Two cable sockets hang side by side under a drive's cover, each below an open well that hosed water can fill when no plug is fitted, and none of it may reach the boards. The sockets' centres lie 17 mm either side of the middle; each has a 16 x 48 body, a 31 x 76 flange and two feet of 6.4, 31.5 from its centre along its length, that stand 1.0 above the flange and stop against the cover, each bored 3.4 for an M3 screw that comes up through the board. Above each flange the cover has an opening of 26 x 68, broken only by a boss of 7 over each foot, so it bears on the flange's border, and 6,000 drives are built a year.

The feet fix the gap at 1.0, so the gasket is 1.5 thick and is squeezed by a third. Closed-cell EPDM foam does that with little force, which matters because each flange is held by only two small feet, and the cells do not soak up water.

One piece of 65 x 76 covers both flanges. It is a single part to place, and the strip between the sockets keeps the two halves in position. A steel-rule die cuts it from sheet.

Each window is 17 x 49, so it clears the socket's body by 0.5 all round and leaves foam over the whole border, which bears on only 2.5 at the sides. The four holes are 6.4, the size of the feet, which locate the gasket without pins or adhesive.

Foam alone does not seal the feet. Each boss is 7 across, so only (7 - 6.4) / 2 = 0.3 of foam lies between the water and the foot, and a die-cut hole in foam can stray by that much. Past it, water could creep between foot and boss and down the screw's hole to the board. So, once the gasket is on and before the sockets are screwed to the cover, a 1 mm bead of neutral-cure silicone sealant goes on the end of each foot, round its screw hole, where the ring is (6.4 - 3.4) / 2 = 1.5 wide. The screws are tightened while it is wet: it spreads to a film, and the feet still set the gap.

CAD program (build123d, mm):

```python
"""Socket gasket. Between the two sockets' flanges and the cover: with sealant on the ends of the feet, an open well lets nothing into the drive."""

from build123d import *

GASKET = 1.5
WELL_X = 17
HOOD_Y = 31.5  # a boss at each end of a well: M4 from above for the cable plug's hood, M3 from below for the socket
LINK_HOLES = [(side * WELL_X, y) for y in (-HOOD_Y, HOOD_Y) for side in (-1, 1)]
HYBRID_W = 16
HYBRID_L = 48
HYBRID_FLANGE_W = 31
HYBRID_FLANGE_L = 76
HYBRID_FOOT_D = 6.4

with BuildPart() as gasket:
    with BuildSketch():
        RectangleRounded(2 * WELL_X + HYBRID_FLANGE_W, HYBRID_FLANGE_L, 2)
        with Locations((-WELL_X, 0), (WELL_X, 0)):
            RectangleRounded(HYBRID_W + 1, HYBRID_L + 1, 1, mode=Mode.SUBTRACT)
        with Locations(*LINK_HOLES):
            Circle(HYBRID_FOOT_D / 2, mode=Mode.SUBTRACT)
    extrude(amount=GASKET)

result = gasket.part
```
